- Keeps dust and splashes out of the joint between a motor's round shell and the conduit box on it.
- Shell radius 82.55. The box's saddle follows it with a gap of 1.3, set by the box's own feet.
- Positions are from the saddle's middle: x across, y along the motor's axis.
- Saddle: 61 across and 113 along, with its end edges rounded by 4.5.
- Four round feet, 10 in diameter, reach the shell at x = ±14, y = 14 and -33.
- A cable grommet with a 22 flange stands on the shell at (0, -20).
- A bare earthing spot, 12 in diameter, at (0, -41) must stay uncovered.
- The saddle has a round opening over each of these two, about 24 in diameter at the grommet and 13 at the earthing spot.
- Shell painted, warm, slightly uneven. 2,000 a year.

A rolled, painted shell is never quite round, so the seal has to be soft. Closed-cell foam 2 mm thick is squeezed to the 1.3 mm gap, by 35 %. That follows the unevenness without lifting the box off its feet.

Foam bends readily, so the gasket is cut flat on a steel-rule die and laid round the shell. It covers 42° of arc, about 61 mm, and is 104 mm long, which ends it where the saddle's rounded edges begin.

The feet pass through 11 mm holes, so metal meets metal there. The grommet's hole is 22 mm, the size of its flange, and the foam closes round it. A 12 mm hole leaves the earthing spot bare. The narrowest web, between the grommet's hole and a foot's, is 2.6 mm, still more than the foam's thickness.

The model, in FreeCAD:

```python
"""Box gasket. Closed-cell sponge, which fits round the grommet.

The origin is on the shell's axis, straight under the saddle's middle; z points to the box.
"""

from math import asin, cos, sin

import FreeCAD as App
import Part
from FreeCAD import Vector

SHELL_D = 165.1
BOX_L = 114
PAD_T = 2
BOX_SCREW_X = 14
BOX_SCREW_Y = (14, -33)
LEAD_Y = -20
BOX_FEET_D = 10
GROMMET_D = 22
EARTH_Y = -41
EARTH_WINDOW = 13
BOX_HOLES = [(s * BOX_SCREW_X, y) for y in BOX_SCREW_Y for s in (1, -1)]
PAD_ARC, PAD_L, PAD_R = 42, BOX_L - 10, (SHELL_D + PAD_T) / 2
PAD_HOLES = [(0, LEAD_Y, GROMMET_D), (0, EARTH_Y, EARTH_WINDOW - 1), *((asin(x / PAD_R), y, BOX_FEET_D + 1) for x, y in BOX_HOLES)]  # radians round the shell, y, diameter

y0, y1 = -PAD_L / 2, PAD_L / 2
z0, z1 = PAD_R - PAD_T / 2, PAD_R + PAD_T / 2
profile = Part.Face(Part.makePolygon([
    Vector(0, y0, z0), Vector(0, y1, z0), Vector(0, y1, z1), Vector(0, y0, z1), Vector(0, y0, z0),
]))
profile.rotate(Vector(0, 0, 0), Vector(0, 1, 0), -PAD_ARC / 2)
gasket = profile.revolve(Vector(0, 0, 0), Vector(0, 1, 0), PAD_ARC)

for turn, y, d in PAD_HOLES:
    gasket = gasket.cut(Part.makeCylinder(d / 2, SHELL_D, Vector(0, y, 0), Vector(sin(turn), 0, cos(turn))))

result = gasket
Part.show(result)
```
